A turning partition separates a laser welding cabin from its operator, and each of its two faces needs a sheet over the left end of the frame. With x from the turning axis and heights above the floor, the frame's 40 mm steel tubes have upright centres at x = -935 and -1,405 mm; the frame ends at -1,425 and runs from 775 to 1,685 high. The next sheet shares the inner upright and ends at -934. A 0.35 kg sensor tag is held by M4 screws at x = -1,290 and -1,070, 1,075 high. Scattered laser light and spatter strike whichever face is inside. Forty sheets are needed a year.

Light is the main load here, so the sheet is steel: 2 mm DC01, laser cut, welded to the tubes and painted with them. The tubes leave a free field of only 430 by 830 mm, so it needs no folds to stiffen it.

The sheet is 489 mm wide and 910 high. Its outer edges end flush with the frame, so they add nothing to the radius that the partition sweeps. The inner edge leaves a 2 mm seam to the next sheet, and the seam lies over the middle of a tube, so light cannot pass straight through.

Two 6 mm holes take M4 rivet nuts for the tag. A thread cut in 2 mm sheet would have less than three turns.

The part in build123d (millimetres):

```python
"""Partition left skin."""

import math
from typing import NamedTuple
from build123d import *

PITCH = {3: 0.5, 4: 0.7, 5: 0.8, 6: 1, 8: 1.25, 10: 1.5, 12: 1.75, 16: 2}  # ISO 261 coarse
PORT = (8, 1, 11)  # for grease, M8 x 1: thread, pitch, depth of the thread
RIVET_NUT = {4: (6, 12, 6), 6: (9, 16, 8), 8: (11, 19, 10), 10: (13, 23, 12)}  # with a flush head: hole, length, length of the thread
UP = (Align.CENTER, Align.CENTER, Align.MIN)
PZ = (0, 0, 1)
SIDES = (-1, 1)
CENTRE = [(0, 0)]


class Holes(NamedTuple):
    """Like holes that go into a plane, against its normal. kind: through, flat, reamed, reamed blind, reamed to the point, tapped, tapped through, port or rivet nut."""
    plane: Plane
    spots: list
    d: float
    depth: float
    kind: str = "through"


def level(z):
    return Plane.XY.offset(z)


def rectangle(x0, y0, x1, y1):
    return [(x0, y0), (x1, y0), (x1, y1), (x0, y1)]


def outline(points, plane=Plane.XY, radius=0.0):
    """A sketch through the points, with rounded corners if a radius is given."""
    with BuildSketch(plane) as sketch:
        with BuildLine():
            Polyline(*points, close=True)
        make_face()
        if radius:
            fillet(sketch.vertices(), radius)
    return sketch.sketch


def round_bar(d, z0, z1, plane=Plane.XY, spots=CENTRE, mode=Mode.ADD):
    with Locations(*[plane.location * Pos(x, y, z0) for x, y in spots]):
        Cylinder(d / 2, z1 - z0, align=UP, mode=mode)


def drill(*groups):
    """Cuts the holes. A blind thread or reamed hole has its drill's run-out under it."""
    for h in groups:
        round_bar(RIVET_NUT[h.d][0] if h.kind == "rivet nut" else h.d, -h.depth, 0, h.plane, h.spots, Mode.SUBTRACT)
        if h.kind == "port":
            round_bar(PORT[0], -PORT[2], 0, h.plane, h.spots, Mode.SUBTRACT)
        if h.kind == "tapped":
            round_bar(tap_drill(h.d), -h.depth - 2 * PITCH[h.d], -h.depth, h.plane, h.spots, Mode.SUBTRACT)
        if h.kind == "reamed blind":
            round_bar(ream_drill(h.d), -h.depth - 1, -h.depth, h.plane, h.spots, Mode.SUBTRACT)


def tap_drill(m):
    return round(m - PITCH[m] + 0.01, 1)


def ream_drill(d):
    return round(d - 0.2, 1) if d < 13 else math.floor(d) - 0.5


WIDTH = 3000
POST = (60, 60, 5)
SKIN_T = 2
SEAM = 2
P = POST[0]
HALF = WIDTH / 2
INNER = HALF - P
OPENING_TOP = 1700
SKIRT_TOP = 760
PARTITION_GAP = 15
PARTITION_HALF, PARTITION_LOW, PARTITION_TOP, PARTITION_SEAMS = INNER - PARTITION_GAP, SKIRT_TOP + PARTITION_GAP, OPENING_TOP - PARTITION_GAP, (455, 935)


def plate(points, t, *holes, radius=0.0):
    """A flat piece on z = 0, cut to the points."""
    with BuildPart() as flat:
        extrude(outline(points, radius=radius), amount=t, dir=PZ)
        drill(*holes)
    return flat.part


def nutted(t, spots, m):
    return Holes(level(t), spots, m, t, "rivet nut")


LUG = 10


def lug_spots(w, x=0.0, y=0.0):
    return [(x + s * (w / 2 + LUG), y) for s in SIDES]


TAG_BOX, TAG_AT = (200, 100, 60), (-1180, 1075)  # cover of the station's code tag
TAG_TAPS = nutted(SKIN_T, lug_spots(TAG_BOX[0], *TAG_AT), 4)


def partition_outer_skin(side, *holes):
    return plate(rectangle(side * (PARTITION_SEAMS[1] + SEAM / 2), PARTITION_LOW, side * PARTITION_HALF, PARTITION_TOP), SKIN_T, *holes)


result = partition_outer_skin(-1, TAG_TAPS)
```
